Two gears of a servo turn on one fixed shaft, one above the other, and I need that shaft.

Its lower end is held in a brass bush, 3.0 mm bore and 2.4 mm long, whose underside is z = 0; it must neither turn nor pull out. Its upper end enters a like bush from 16.3 to 18.7, which comes down with the cover at assembly and must slide on by hand. Above that bush there is free room up to 19.35.

The lower gear, bored 3.01, runs from 2.45 to 6.75 at up to 2,110 rpm. The upper one, bored 3.005, runs from 6.8 to 16.2 at 132 rpm. Those are the bores as ground; where a toothed wheel is pressed onto each gear, they close to 3.0. At stall the upper gear is pushed sideways with 355 N near z = 9.7 and about 200 N near 14.6. The gears are hardened steel, greased once. 10,000 a year.

The shaft is a bearing journal and a beam at once. At 3 mm it is slender for these loads: I estimate about 470 MPa in bending at stall, still to be tested. That calls for hardened 100Cr6, which also gives the hard gears a surface that wears slowly.

It is headed from wire, knurled at the foot, hardened and ground. Between the bushes it is a plain 2.99 mm cylinder, since a groove or step there would raise the stress where it bends most.

The foot is 2.25 mm long and 3.03 mm across at the knurl's mean, so it presses into the lower bush and cannot turn. The head, at 2.99 mm, slides into the upper bush with 0.01 mm of play.

The length is 19 mm. The head's 0.3 mm chamfer thus stands just above the upper bush, which bears on the full diameter, and 0.35 mm stays free beyond it.

The part in OpenSCAD (millimetres):

```openscad
// Spindle. Gears A and C run on it; stall bends it with 470 MPa at most, in its plain length.

$fn = 96;

CASE_TOP = 35.3;
LEAD_IN = 0.3;
JOINT_GAP = 0.1;
GROOVE_H = 0.6;
WHEEL_A_FACE = 1.5;
PINION_A_FACE = 2.7;
WHEEL_C_FACE = 3;
PINION_C_FACE = 6.3;
END_FLOAT = 0.2;
SHAFT_BORE = 3;  // ground shafts in ground pinions and reamed bushes
SHAFT_D = 2.99;
BORE_CHAMFER = 0.15;
THRUST_H = 0.1;
KNURL_PRESS = 0.03;  // knurls are drawn plain at their mean diameter; their crests bite 0.1 deeper
BUSH_H = 2.4;
BUSH_FLOOR = 0.9;
SKIRT_Z = CASE_TOP + JOINT_GAP;  // the cover's lower edge stays just off the case
DECK_Z = SKIRT_Z - GROOVE_H;
DECK_BUSH_Z = DECK_Z + BUSH_FLOOR;
WHEEL_A_Z = DECK_BUSH_Z + BUSH_H + END_FLOAT / 4 + THRUST_H;
PINION_A_TOP = WHEEL_A_Z + WHEEL_A_FACE + PINION_A_FACE;
PINION_C_Z = PINION_A_TOP + END_FLOAT / 4;
TRAIN_TOP = PINION_C_Z + PINION_C_FACE + WHEEL_C_FACE + THRUST_H;
COVER_BUSH_Z = TRAIN_TOP + END_FLOAT / 2;
SHAFT_TOP = COVER_BUSH_Z + BUSH_H + LEAD_IN;
SPINDLE_L = SHAFT_TOP - DECK_BUSH_Z;
SPINDLE_FOOT_L = BUSH_H - BORE_CHAMFER;

module shaft(length, foot_d, foot_l) {
    foot_r = (foot_d + KNURL_PRESS) / 2;
    shaft_r = SHAFT_D / 2;
    rotate_extrude()
        polygon([
            [0, 0],
            [foot_r - LEAD_IN, 0],
            [foot_r, LEAD_IN],
            [foot_r, foot_l],
            [shaft_r, foot_l],
            [shaft_r, length - LEAD_IN],
            [shaft_r - LEAD_IN, length],
            [0, length]
        ]);
}

shaft(length = SPINDLE_L, foot_d = SHAFT_BORE, foot_l = SPINDLE_FOOT_L);
```
